Sand and stones must be kept off the ball joint at the rear end of a bulldozer's push arm, yet a fitter has to reach its bolt. The joint sits in a recess, open outward, whose rim is flat. From the joint's axis the rim reaches 220 mm toward the arm, 150 mm away from it and 135 mm up and down, with 70 mm corners at the far end; the opening inside it is 285 by 190 mm. The rim's straight end butts against the arm's end plate, which stands 25 mm above the rim. Eight M12 threads lie in the rim, 115 mm above and below the axis, at 180, 95 and 10 mm toward the arm and 75 mm away from it. The joint's bolt head ends 9.7 mm below the rim. Rocks scrape along this side. Six pieces a year.

The bolt head stays below the rim, so a flat plate clears it and no dome is needed. The cover is cut from S355 and painted.

It has the rim's own outline with two 70 mm corners, less 3 mm at the straight end, which makes it 367 by 270 mm. With no edge standing proud, a rock sliding along the arm has nothing to peel back, and the plate bears on the full width of the rim, but for those 3 mm. They are its gap to the arm's end plate. At the rim's full 370 mm it would have none, and its holes let it shift by only 0.75 mm on the bolts, so errors in cutting and welding, with the paint added, could keep it from going on. Its straight end therefore lies 217 mm from the joint's axis.

Eight 13.5 mm holes match the threads. They lie in two rows along the long sides, and the fitter takes off only this plate to reach the joint. It is 10 mm thick to stand up to scraping; an M12 × 25 bolt then still has 15 mm in the rim.

CAD program (FreeCAD, mm):

```python
"""Trunnion cover."""

import FreeCAD as App
import Part
from FreeCAD import Vector
from math import sqrt

CLEAR = {6: 6.6, 8: 9, 12: 13.5, 16: 17.5, 20: 22, 24: 26}
ARM_CAP_T = 25
ARM_TUBE = (-2310, -245)
ARM_HEAD = (ARM_TUBE[1] + ARM_CAP_T, 150, -135, 135)
COVER_GAP = 3  # to the arm's end plate, for errors in cutting and welding and for paint
ARM_HEAD_BOLTS = [(y, z) for y in (-180, -95, -10, 75) for z in (-115, 115)]


def arm_head(gap=0):
    """The rim's outline, its straight end cut back by a gap."""
    y0, y1, z0, z1 = ARM_HEAD
    y0 += gap
    r = 70
    m = r * (1 - 1 / sqrt(2))  # from the sharp corner to the middle of its arc, along y and z
    a, b = Vector(0, y0, z0), Vector(0, y1 - r, z0)
    c, d = Vector(0, y1, z0 + r), Vector(0, y1, z1 - r)
    e, f = Vector(0, y1 - r, z1), Vector(0, y0, z1)
    edges = [
        Part.LineSegment(a, b).toShape(),
        Part.Arc(b, Vector(0, y1 - m, z0 + m), c).toShape(),
        Part.LineSegment(c, d).toShape(),
        Part.Arc(d, Vector(0, y1 - m, z1 - m), e).toShape(),
        Part.LineSegment(e, f).toShape(),
        Part.LineSegment(f, a).toShape(),
    ]
    return Part.Face(Part.Wire(edges))


t = 10
cover = arm_head(COVER_GAP).translated(Vector(-t / 2, 0, 0)).extrude(Vector(t, 0, 0))
holes = [
    Part.makeCylinder(CLEAR[12] / 2, t + 2, Vector(-t / 2 - 1, y, z), Vector(1, 0, 0))
    for y, z in ARM_HEAD_BOLTS
]
cover = cover.cut(Part.makeCompound(holes))

result = cover
Part.show(result)
```
